- Ground plate of a bench-top armature tester. It carries a measuring rail and the column of a swinging drive arm, on four bought rubber feet with M5 screws.
- Datum: top face, under the rail's middle; x right, y back, in mm.
- Rail: sole 400 × 50, 8 kg, two M6 screws at (-188, 10) and (170, -16).
- Column foot: 80 square, centred at (53, 192), four M6 screws on a 64 square.
- M4 screws for cable clips at (-150, 277), (-90, 247) and (-20, 277), and for an earth lead at (-180, 254).
- A hand may press down with 150 N on the closed arm's end, about 93 in front of the datum.
- The fixture must stay within 600 × 600. The rest of the equipment weighs about 28 kg; the limit is 45 kg.
- Copper dust, light oil, 15 to 30 °C.
- 60 a year.

The plate has to join rail and column without using up the weight allowance. I mill it from 6061-T6, 400 × 410 × 15 mm: 2.46 l × 2.7 = 6.6 kg. In steel it would weigh 2.46 × 7.85 = 19 kg, and 28 + 19 = 47 kg breaks the 45 kg limit.

The width matches the rail. The plate runs from 123 mm in front of the datum to 287 mm behind it, which takes in the column foot and the cable clips. The front feet stand 83 mm ahead of the datum, almost under the closed arm's end, so a 150 N push down there has a lever of only about 10 mm and can't tip the fixture.

At 15 mm thick, the M6 screws get over 13 mm of thread in the aluminium. The M5 threads for the feet are blind from below and leave the top face closed. The M6 and M4 threads go right through. Four countersunk M5 holes are spare, for accessories. The top edges have 1 mm chamfers.

The part in FreeCAD (millimetres):

```python
"""Base plate. Origin on the top face, under the middle of the rail."""

import FreeCAD as App
import Part
from FreeCAD import Vector

UP, DOWN = Vector(0, 0, 1), Vector(0, 0, -1)
BOTH = (-1, 1)
PITCH = {3: 0.5, 4: 0.7, 5: 0.8, 6: 1, 8: 1.25, 10: 1.5, 12: 1.75}
TAP_DRILL = {3: 2.5, 4: 3.3, 5: 4.2, 6: 5, 8: 6.8, 10: 8.5, 12: 10.2}
DRILL_POINT = 0.3  # length of a 118 degree point, in diameters
EDGE = 1
RUBBER_FOOT_INSET, RUBBER_FOOT_THREAD_L = 40, 10
BASE_W, BASE_T = 400, 15
BASE_FRONT = -123
BASE_BACK = BASE_FRONT + 410  # rear edge
BASE_FEET = [(s * (BASE_W / 2 - RUBBER_FOOT_INSET), y) for s in BOTH for y in (BASE_FRONT + RUBBER_FOOT_INSET, BASE_BACK - RUBBER_FOOT_INSET)]
SPARE_HOLES = [(-182, -116 + 17 * k) for k in range(3)] + [(0, 130)]  # M5, for accessories
SPARE_SINK = 9
MOTOR_CLIP_AT = (-150, BASE_BACK - 10)  # screw of the motor cable's clip
PROBE_CLIP_AT = (-90, BASE_BACK - 40)  # screw of the probe cable's clip
SENSOR_CLIP_AT = (-20, BASE_BACK - 10)  # screw of the sensor cable's clip
BASE_EARTH_AT = (-180, 254)  # screw of the fixture's earth lead
RAIL_SCREWS = [(-188, 10), (170, -16)]
COLUMN_X, COLUMN_Y = 53, 192
SOCKET_BOLTS = [(s * 32, t * 32) for s in BOTH for t in BOTH]


def bore(points, face, d, depth):
    """Flat-bottomed or through holes in the face that looks along face."""
    return [Part.makeCylinder(d / 2, depth, p, face * -1) for p in points]


def drill(points, face, d, depth):
    """Blind holes that end in the drill's point."""
    tips = [Part.makeCone(d / 2, 0, DRILL_POINT * d, p - face * depth, face * -1) for p in points]
    return bore(points, face, d, depth) + tips


def tap(points, face, m, depth):
    """Blind tapped holes, drilled three pitches deeper than the thread."""
    return bore(points, face, m, depth) + drill(points, face, TAP_DRILL[m], depth + 3 * PITCH[m])


plate = Part.makeBox(BASE_W, BASE_BACK - BASE_FRONT, BASE_T, Vector(-BASE_W / 2, BASE_FRONT, -BASE_T))
plate = plate.makeChamfer(EDGE, [e for e in plate.Edges if e.CenterOfMass.z > -EDGE / 2])

holes = bore([Vector(x, y, 0) for x, y in RAIL_SCREWS] + [Vector(COLUMN_X + x, COLUMN_Y + y, 0) for x, y in SOCKET_BOLTS], UP, 6, BASE_T)
holes += bore([Vector(x, y, 0) for x, y in (MOTOR_CLIP_AT, PROBE_CLIP_AT, SENSOR_CLIP_AT, BASE_EARTH_AT)], UP, 4, BASE_T)
spare = [Vector(x, y, 0) for x, y in SPARE_HOLES]
holes += bore(spare, UP, 5, BASE_T)
holes += [Part.makeCone(SPARE_SINK / 2, 0, SPARE_SINK / 2, p, DOWN) for p in spare]  # 90 degree countersinks
holes += tap([Vector(x, y, -BASE_T) for x, y in BASE_FEET], DOWN, 5, RUBBER_FOOT_THREAD_L)

result = plate.cut(holes).removeSplitter()
Part.show(result)
```
